We need a side flange for a winch drum, two per winch and 8,000 a year. It keeps 8 mm fibre rope on the drum and passes the drum's end thrust to the frame.

Measure from the drum's axis, and outward from the plane where the rope space ends. The drum tube is 42CrMo4, 63.5 mm across, and steps down to a 61.8 mm seat at that plane. A full drum of rope reaches 60.5 mm radius.

Outside the flange is a fixed plastic thrust collar, 62 to 82 mm across, whose face is 8.75 mm from the plane. It takes up to 7.5 kN. The frame surrounds the flange with a recess of 70 mm radius, narrowing to 69.6 mm at its floor. Above, below, in front and behind, it is squared out to about 71 mm from the axis over a width of 62 mm. Rope must not get into that gap. Expect rain, mud and salt.

This can be a plain disc, so I laser-cut it from S355 plate, which welds well to the preheated tube, and tumble off the burrs. Zinc goes on after welding.

The outside is 136 mm. That stands 7.5 mm above a full drum, nearly one rope diameter, and leaves 2 mm or a little less where the recess is round. The gap grows toward the corners of the squared sides, but over too short a length for an 8 mm rope to drop in.

Plate of 8 mm is the thickest common size that fits: it leaves 0.75 mm to the thrust collar, so the drum turns freely. It also gives enough edge for a 5 mm fillet weld on the rope's side.

The 62 mm hole slips over the 61.8 mm seat and stops against the tube's step, which sets the flange square before welding. The collar's 7.5 kN acts close to the hole, on about 2,260 mm², or 3.3 MPa, so the disc needs no ribs.

The model, in CadQuery:

```python
"""Drum flange."""

import cadquery as cq

FLANGE_D = 136
FLANGE_T = 8
JOURNAL_D = 62

FLANGE_HOLE = JOURNAL_D

result = (
    cq.Workplane("XY")
    .circle(FLANGE_D / 2)
    .circle(FLANGE_HOLE / 2)
    .extrude(FLANGE_T)
)
```
